Hold a 5 mm motor lead where it leaves a robot's body under the hip, so that the swinging leg pulls on this piece and not on the plug inside.

Datum: the hip's upright axis at half height; x towards the body's corner, y out through the side, z up. The fixed arm above has a flat face at y = 19.5 with two M2 threads at x = 7.5 and 13.5, z = -30.25. The lead passes (-4, 25, -40), running level and 75 degrees round from x towards y. It goes through a cover that lies between y = 27.5 and 29.5, in a 12.5 mm hole centred at x = -3, z = -40. A slot from x = -4.5 to 3.5 leads from this hole up into the hip's opening, so that the cover goes on and off past the lead.

The lead comes off with the leg and has a plug on its end, so it can't be threaded. Expect tugs of about 3 N. Six a year.

Because of the plug, the lead must go in sideways. I use an open clip, 5 mm inside, 8 mm outside and 7 mm long, aimed along the lead's own direction so that it isn't bent at the edge. Its mouth faces down and is 4.25 mm wide, so the lead snaps in from below, and a cable tie then draws the clip shut.

The clip passes through the cover's hole with about 2 mm of room all round, or at least 0.7 mm over the tie's band, and the cover never rubs on the lead. The tie's head stands about 3 mm off the clip, too far for the round hole: turn it up into the slot, a little towards the corner, before the cover goes on.

A 2 mm plate lies on the arm's face under two M2 screws, which also keep it from turning. A 2 mm shelf joins the plate to the clip. The odd angle and the snap fit suit sintered PA12, which flexes without cracking. I lay the clip along the layers, so that opening it doesn't pull them apart.

The model, in FreeCAD:

```python
"""Lead guide. A clip under the hip support's lower arm. The knee's lead snaps in from below, and a tie draws the clip shut."""

import math
import FreeCAD as App
import Part
from FreeCAD import Vector

WINDOW_Z = 27.5
LEAD_D = 5
GUIDE_AT, GUIDE_ANGLE, GUIDE_L, GUIDE_D, GUIDE_T, GUIDE_SCREWS = Vector(-4, 25, -40), 75, 7, 8, 2, (7.5, 13.5)
ARM_Z = 33
BOSS_FLAT = 19.5
UP = Vector(0, 0, 1)


def polar(r, angle, z=0):
    return Vector(r * math.cos(math.radians(angle)), r * math.sin(math.radians(angle)), z)


way = polar(1, GUIDE_ANGLE)
GUIDE_PLANE = App.Placement(GUIDE_AT, App.Rotation(UP, way.cross(UP), way, "ZXY"))  # its normal is the way that the lead leaves
GUIDE_HOLES = [Vector(x, BOSS_FLAT + GUIDE_T, -(ARM_Z + WINDOW_Z) / 2) for x in GUIDE_SCREWS]


def cradle():
    """The section of a clip that the knee's lead snaps into; it is open toward the plane's -x."""
    outer, inner, half = GUIDE_D / 2, LEAD_D / 2, 0.85 * LEAD_D / 2
    x_outer, x_inner = -math.sqrt(outer**2 - half**2), -math.sqrt(inner**2 - half**2)
    a, b = Vector(x_outer, -half, 0), Vector(x_outer, half, 0)
    c, d = Vector(x_inner, half, 0), Vector(x_inner, -half, 0)
    return Part.Face(Part.Wire([
        Part.Arc(a, Vector(outer, 0, 0), b).toShape(),
        Part.LineSegment(b, c).toShape(),
        Part.Arc(c, Vector(inner, 0, 0), d).toShape(),
        Part.LineSegment(d, a).toShape(),
    ]))


x0, x1, under = GUIDE_SCREWS[0] - 3, GUIDE_SCREWS[1] + 3, GUIDE_AT.z + LEAD_D / 2 + 0.3

plate = Part.makeBox(x1 - x0, GUIDE_T, -WINDOW_Z - under, Vector(x0, BOSS_FLAT, under))
plate = plate.makeFillet(1, [e for e in plate.Edges if abs(e.Length - GUIDE_T) < 1e-6])

root = [GUIDE_PLANE.multVec(Vector(0, y, z)) for y, z in ((GUIDE_D / 2 + 2, 2), (-1.5, 2), (-1.5, -3))]
points = [(x0 - 3, BOSS_FLAT + 0.3), (x0 + 4, BOSS_FLAT + 0.3), (x0 + 4, BOSS_FLAT + GUIDE_T), *[(p.x, p.y) for p in root]]
points = [Vector(x, y, under) for x, y in points]
arm = Part.Face(Part.makePolygon(points + points[:1])).extrude(UP * GUIDE_T)

clip = cradle().extrude(Vector(0, 0, GUIDE_L))
clip = clip.transformed(GUIDE_PLANE.toMatrix())

guide = plate.fuse(arm).removeSplitter().fuse(clip).removeSplitter()
for at in GUIDE_HOLES:
    guide = guide.cut(Part.makeCylinder(2.3 / 2, GUIDE_T, at, Vector(0, -1, 0)))

result = guide
Part.show(result)
```
